Keep dust and chips out of a ball carriage: 4,800 wipers a year, one at each end of four ball units.

Looking at the unit's end, take the centre of the loaded 5 mm ball as datum. The rail's flank is 1 mm toward the rail. Its groove there is a gothic arch of 2.6 mm radius around the ball. Along the bottom of the groove runs a relief 2 mm wide, round at its root, 4.3 mm deep from the datum and empty where the wiper passes. The end wall to be covered runs 22.5 mm the other way and 9 mm up and down.

On that wall, 17 mm out, stand a boss 6.4 mm in diameter and 1.4 mm high, 3 mm below the datum, and a 3 mm pin, 4 mm above it. A steel plate is bolted against the boss and holds the wiper.

At the lowest air pressure only 113 N moves the whole table, seals and all eight wipers included, so drag matters. Grease, 5 to 60 °C.

The wiper only has to touch the rail, since every newton of drag comes out of 113 N. So its edge is cut just 0.1 mm past the rail's flank, and the lobe that fills the arch follows it with 0.1 mm of press.

The lobe alone would end 2.6 mm from the datum, leaving the relief open under the wiper, 2 mm wide and 1.7 mm deep, and letting chips through to the balls. So it carries a round-ended tongue, 2.2 mm wide and reaching 4.4 mm from the datum, which too touches the rail with 0.1 mm of press.

Nitrile rubber stands the grease. The part is flat, so a die cuts it from 1.5 mm sheet, with no mould to pay for. A steel-rule die holds only about 0.25 mm, which can swallow the 0.1 mm of press, so the die must be milled from solid, which holds about 0.1 mm.

The thickness works with the 1.4 mm boss: the plate lands on the boss and squeezes the rubber by 0.1 mm, enough to hold it without bulging the lip onto the rail. The hole round the boss is 6.2 mm and the one for the pin 2.8, so that they grip the boss and the pin even when the die cuts them 0.1 mm too wide. With holes of 6.6 and 3.2 mm the wiper would drop on more easily, but it could then sit 0.1 mm back, which uses up the whole press, and turn by 1.6°, which moves the lobe 0.5 mm up or down. Nor is the plate sure to clamp it, as 1.5 mm sheet commonly varies by 0.2 mm; on thin sheet the grip alone keeps the wiper in place. Its outer edges follow the end wall, 18 mm high and out to 22.5.

CAD program (CadQuery, mm):

```python
"""Scraper. Lies flat, x outward from the loaded row. Its edge, drawn at its free size, presses on the rail's flank, raceway and relief."""

import math
import cadquery as cq

BALL_D = 5
RACE_GAP = 1  # from the loaded row to the rail's and the block's face
ARCH_R, CONTACT_ANGLE = 0.52 * BALL_D, 45  # gothic arch
ARCH_Y, ARCH_Z = ((ARCH_R - BALL_D / 2) * f(math.radians(CONTACT_ANGLE)) for f in (math.cos, math.sin))  # each flank's centre, behind the ball's
RAIL_RELIEF_W, RAIL_RELIEF_TO = 2, 4.3  # along the bottom of the rail's groove, round at its root
END_HALF_H, END_Y = 9, 22.5
SCRAPER_T = 1.5
SCRAPER_PRESS = 0.1
BOSS_HOLE = 6.2  # grips the 6.4 mm boss
BOLT_Y = 17
BOLT_Z = -3
PIN_Z = 4
PIN_HOLE = 2.8  # grips the 3 mm pin


def rail_arch(gap=0.0):
    """The rail's gothic arch about the loaded row, with the steel toward -x; gap draws it in."""
    lower = cq.Workplane("XY").moveTo(ARCH_Y, -ARCH_Z).circle(ARCH_R - gap).extrude(SCRAPER_T)
    upper = cq.Workplane("XY").moveTo(ARCH_Y, ARCH_Z).circle(ARCH_R - gap).extrude(SCRAPER_T)
    return lower.intersect(upper)


lip, edge = rail_arch(-SCRAPER_PRESS), -RACE_GAP - SCRAPER_PRESS

# The tongue fills the rail's relief; its other half lies within the wiper
tongue = (
    cq.Workplane("XY")
    .slot2D(2 * (RAIL_RELIEF_TO + SCRAPER_PRESS), RAIL_RELIEF_W + 2 * SCRAPER_PRESS)
    .extrude(SCRAPER_T)
)

scraper = (
    cq.Workplane("XY")
    .moveTo((edge + END_Y) / 2, 0)
    .rect(END_Y - edge, 2 * END_HALF_H)
    .extrude(SCRAPER_T)
    .union(lip)
    .union(tongue)
    .cut(cq.Workplane("XY").moveTo(BOLT_Y, BOLT_Z).circle(BOSS_HOLE / 2).extrude(SCRAPER_T))
    .cut(cq.Workplane("XY").moveTo(BOLT_Y, PIN_Z).circle(PIN_HOLE / 2).extrude(SCRAPER_T))
)

result = scraper
```
